- Frame inside a thermal cycler's lid; it holds the clamp lever's pivots and guides the parts that press a heated platen down.
- Datum: platen's centre, at the height of the lever's pivots; y forward, z up.
- Each side: pivot at (y 0, z 0), riveted by a 5 mm shank; pressure bar, 7 mm thick there, sliding from z 21 to 17; M5 ball plunger at (27.8, 2.9).
- Platen 120 x 82 mm, corners 4 mm, passes through.
- Four guide legs, 1.5 x 10 mm, slide at (±71, ±21).
- Lid shell: inner walls x ±83.8, roof z 29; 3.9 mm screws at (±55, -62), (±69, 38).
- A hood on the deck, x ±10.3, y -75 to -61.5, top at z 8, enters from below as the lid swings about its hinge at (y -95.5, z -9.5).
- The heater's leads are tied down at (24, -64).
- A sponge seal underneath, 4 mm thick and wide, runs round an opening of 148 x 96 mm; where y is within ±24 it lies further out, at x ±80 to ±84. It meets its seat at z -15 and needs a third of squeeze.
- Load: 50 N on the handle gives 50 x 108 / 17 / 2 = 159 N at each pivot, and the same back at the bar.
- Damp, up to 105 °C. 3,000 a year.

The lever works only if the bar slides in line with the pivot. I cut both openings in the same wall in one laser pass, so the accuracy of the folds doesn't affect it. Laser and press brake also need no die of their own at 3,000 a year.

The sheet is 2 mm S355. The bar bears on the slot's edge with 159 / (2 x 7) = 11 MPa, which steel takes easily, and the wall gives riveted pivots and pressed-in nuts a firm hold. Zinc plating protects it from damp.

It is a tray with two walls at x ±83.5, 38.5 mm high in the middle. The bar's slots are 7.2 mm wide and open at the top, so the bar drops in together with the platen. The platen's opening leaves 1.5 mm all round. The legs' slots, 2.2 x 10.8 mm, keep the moving parts centred.

A notch 24 mm wide lets the hood in as the lid swings. The underside lies at z -12.5 and squeezes the seal from 4 to 2.5 mm, by 37.5%. Where the seal runs at x ±80 to ±84, unbroken bends would curve up over it from x ±79.5: it would get only 16% of squeeze at x ±82 and none beyond ±82.6. So a slit 1 mm wide cuts each bend free there, and a flat tongue of the floor, from y -25 to 25, reaches out to x ±83.5 over the seal. That squeezes 3.5 mm of the seal's width in full; the outermost 0.5 mm stays free, because the shell's wall stands at x ±83.8. Each wall keeps 45 mm of bend behind the tongue and 19 mm in front, with their middles 84 mm apart. The lever's load puts only 159 x 17 / 84 = 32 N on each. All holes stay clear of the bends.

The part in build123d (millimetres):

```python
"""Carrier. Its underside is at z = 0, and the brief's datum is at (0, 105, 12.5).

Heights among the constants count from 166.5 mm below the underside.
"""

import math
from build123d import *

K_FACTOR = 0.38
SHEET = 1.5
CLINCH = {3: (4.2, 6.3, 1.5), 4: (5.4, 7.9, 2), 5: (6.4, 8.7, 2)}  # shank, body, height
BLOCK_Y = 105
DECK_CUPS = ((-55, -62), (55, -62))
HOOD_Y = (30, 43.5)
PIVOT = (BLOCK_Y, 179)
CAM_R = 21
STROKE = 4
DETENT_R = 28
DETENT_ANGLE = 6
CARRIER_T, CARRIER_X, CARRIER_Z, CARRIER_Y = 2, 83.5, 166.5, (34, 158)
CARRIER_SCREWS = *DECK_CUPS, (-69, 38), (69, 38)
PLATEN_W = 120
PLATEN_L = 82
PLATEN_R = 4
PLATEN_GAP = 1.5
LEG_X = 71
LEG_YS = (-21, 21)
LEG_W = 10
BAR_Z = PIVOT[1] + CAM_R
BAR_NECK = 7
RIVET_D = 5
CUT = Mode.SUBTRACT


def sin(angle):
    return math.sin(math.radians(angle))


def cos(angle):
    return math.cos(math.radians(angle))


def tan(angle):
    return math.tan(math.radians(angle))


def polar(r, angle, about=(0, 0)):
    return about[0] + r * cos(angle), about[1] + r * sin(angle)


def on_block(points):
    return [(x, BLOCK_Y + y) for x, y in points]


def patch(x0, x1, y0, y1, r=0):
    with BuildSketch() as sketch:
        with Locations(((x0 + x1) / 2, (y0 + y1) / 2)):
            Rectangle(abs(x1 - x0), abs(y1 - y0))
        if r:
            fillet(sketch.vertices(), r)
    return sketch.sketch


def pads(w, l, r=0, at=((0, 0),)):
    with BuildSketch() as sketch:
        with Locations(*at):
            add(patch(-w / 2, w / 2, -l / 2, l / 2, r))
    return sketch.sketch


def discs(d, at=((0, 0),)):
    with BuildSketch() as sketch:
        with Locations(*at):
            Circle(d / 2)
    return sketch.sketch


def outline(*points):
    with BuildSketch() as sketch:
        Polygon(*points, align=None)
    return sketch.sketch


def allowance(t, angle):
    return math.radians(abs(angle)) * t * (1 + K_FACTOR)


def gain(t, angle=90):
    """From a bend's line in the flat to the corner of the folded mid-planes."""
    return 1.5 * t * tan(abs(angle) / 2) - allowance(t, angle) / 2


def wall_bends(x, t, y0, y1):
    """Two walls that fold up, their outer faces at +-x."""
    line = x - t / 2 - gain(t)
    return [((line, y1), (line, y0), 90), ((-line, y0), (-line, y1), 90)]


def up_wall(x, t, height):
    """Where a height over the underside lies in the flat of such a wall."""
    return x - t - 2 * gain(t) + height


DETENT = polar(DETENT_R, DETENT_ANGLE, PIVOT)
CARRIER_BENDS = wall_bends(CARRIER_X, CARRIER_T, CARRIER_Y[0] - 1, CARRIER_Y[1] + 1)
CARRIER_TIE = 24, 41
TONGUE_X, TONGUE_Y, SLIT = (CARRIER_X - 2 * CARRIER_T - 0.5, CARRIER_X), (BLOCK_Y - 25, BLOCK_Y + 25), 1  # the floor's tongues press the seal beside the plate


def carrier_flat():
    x = lambda z: up_wall(CARRIER_X, CARRIER_T, z - CARRIER_Z)
    y0, y1 = CARRIER_Y
    with BuildSketch() as sketch:
        add(outline((0, y0), (x(178), y0), (x(205), 92), (x(205), 122), (x(176), y1 - 8), (79, y1 - 8), (79, y1), (0, y1)))
        add(discs(RIVET_D + 0.1, [(x(PIVOT[1]), BLOCK_Y)]), mode=CUT)
        with Locations((x(BAR_Z - STROKE) + 10, BLOCK_Y)):
            SlotCenterToCenter(21, BAR_NECK + 0.2, mode=CUT)  # guides the pressure bar
        add(discs(CLINCH[5][0], [(x(DETENT[1]), DETENT[0])]) + pads(SHEET + 0.7, LEG_W + 0.8, 0.7, [(LEG_X, BLOCK_Y + y) for y in LEG_YS]), mode=CUT)
        add(patch(TONGUE_X[0], TONGUE_X[1] + SLIT, TONGUE_Y[0] - SLIT, TONGUE_Y[1] + SLIT) - patch(*TONGUE_X, *TONGUE_Y), mode=CUT)  # frees the tongue from the bend
        mirror(about=Plane.YZ)
        add(pads(PLATEN_W + 2 * PLATEN_GAP, PLATEN_L + 2 * PLATEN_GAP, PLATEN_R + PLATEN_GAP, [(0, BLOCK_Y)]) + discs(4.3, on_block(CARRIER_SCREWS)), mode=CUT)
        add(patch(-12, 12, y0 - 5, HOOD_Y[1] + 5, 2), mode=CUT)
        add(discs(3.5, [(CARRIER_TIE[0] + dx, CARRIER_TIE[1]) for dx in (-3.5, 3.5)]), mode=CUT)
    return sketch.sketch


flat = carrier_flat()
t = CARRIER_T
bends = CARRIER_BENDS

frames = [Plane((*a, 0), x_dir=Vector(b) - Vector(a), z_dir=(0, 0, 1)) for a, b, _ in bends]
zones = [f * patch(0, math.dist(a, b), -allowance(t, angle) / 2, allowance(t, angle) / 2) for f, (a, b, angle) in zip(frames, bends)]
flaps = [(face, [Solid.extrude(face, (0, 0, t))]) for face in (flat - zones).faces()]
for frame, (a, b, angle) in zip(frames, bends):
    width = allowance(t, angle)
    spans = [e for e in (flat & Edge.make_line(a, b)).edges() if not TONGUE_Y[0] < e.center().Y < TONGUE_Y[1]]  # all but the tongue is bent
    root, flap = (min(flaps, key=lambda f: f[0].distance_to(spans[0].center() + frame.y_dir * s * width)) for s in (-1, 1))
    axis = Axis(frame.from_local_coords((0, -width / 2, 2 * t if angle > 0 else -t)), frame.x_dir * math.copysign(1, angle))
    root[1].extend(s.translate(-frame.y_dir * width).rotate(axis, abs(angle)) for s in flap[1])
    root[1].extend(Solid.revolve(Face.extrude(e.translate(-frame.y_dir * width / 2), (0, 0, t)), abs(angle), axis) for e in spans)

root[1].extend(Solid.extrude(face, (0, 0, t)) for s in (-1, 1) for face in patch(s * TONGUE_X[0], s * TONGUE_X[1], *TONGUE_Y).faces())  # the tongues stay flat

result = Part() + root[1]
```
